This part gives a robot's tool its compressed air. It closes a pocket in the side of the wrist: 43 × 42 mm, 8 mm deep, with 3.5 mm corners, and it must not stand out of it. From the pocket's centre, M3 threads lie at x ±5, y ±14. Behind the pocket is an opening from x −18 to 18 and y −10 to 10.

Provide four M5 ports at 7 bar. One hose arrives from behind at x −9.5, y 4.8. Its fitting has a 3.5 mm stud and measures 9.1 mm across corners. The same port needs a plug in front, also with a 3.5 mm stud, until a tool is connected. Customers may later fit the other three ports from behind in the same way; until then each of them has a plug in front too. Coolant splashes the outside and must not get into the wrist, where a motor's electric plugs lie behind the opening. Yearly need: 1,200.

The hose port sets the thickness. Fitting and plug meet in one thread and need 3.5 + 3.5 = 7 mm. I take 7.94 mm plate and have it milled on one face to 7.6 ± 0.1 mm before painting. Unmilled, it ends only 0.06 mm below the pocket's rim: paint of some 0.06 mm on each face already makes it stand out by 0.06 mm, and rolled plate can be a few tenths too thick as well. Milled, it stays more than 0.1 mm below the rim, paint included, and fitting and plug at least 0.5 mm apart.

The outline is 42 × 41 mm with 3 mm corners, so it drops in with 0.5 mm all round. The ports stand 9.5 mm apart one way and 9.6 the other, just enough for neighbouring fittings of 9.1 mm, and all four fall inside the opening. At 7 bar an M5 port pushes with only 14 N, so four M3 screws through 3.4 mm holes are ample. There is no gasket: liquid sealant on the pocket's floor, all round the opening, and on the screws' threads keeps the coolant out.

Aluminium 5052 stands coolant well and adds little mass at the wrist. The plate is laser cut, milled to thickness, then drilled and tapped in a jig, and painted with the threads masked.

The part in OpenSCAD (millimetres):

```openscad
// Air plate.

$fn = 96;

CLEAR = 3.4;  // for M3
AIR_AT = [-171, 0];
AIR_PLATE = [42, 41];
AIR_THICK = 7.6;  // milled from 7.94 plate, to 0.1 either way, so that it stays inside its 8 mm pocket when painted
AIR_SCREWS = [5, 14];
AIR_PORTS = [[-180.5, 4.8], [-171, 4.8], [-171, -4.8], [-180.5, -4.8]];
PORT_D = 5;
CORNER_R = 3;

module rounded(size, r) {
    offset(r = r)
        square([size[0] - 2 * r, size[1] - 2 * r], center = true);
}

linear_extrude(AIR_THICK)
    difference() {
        rounded(AIR_PLATE, CORNER_R);

        for (a = [1, -1], b = [1, -1])
            translate([a * AIR_SCREWS[0], b * AIR_SCREWS[1]])
                circle(d = CLEAR);

        for (p = AIR_PORTS)
            translate(p - AIR_AT)
                circle(d = PORT_D);
    }
```
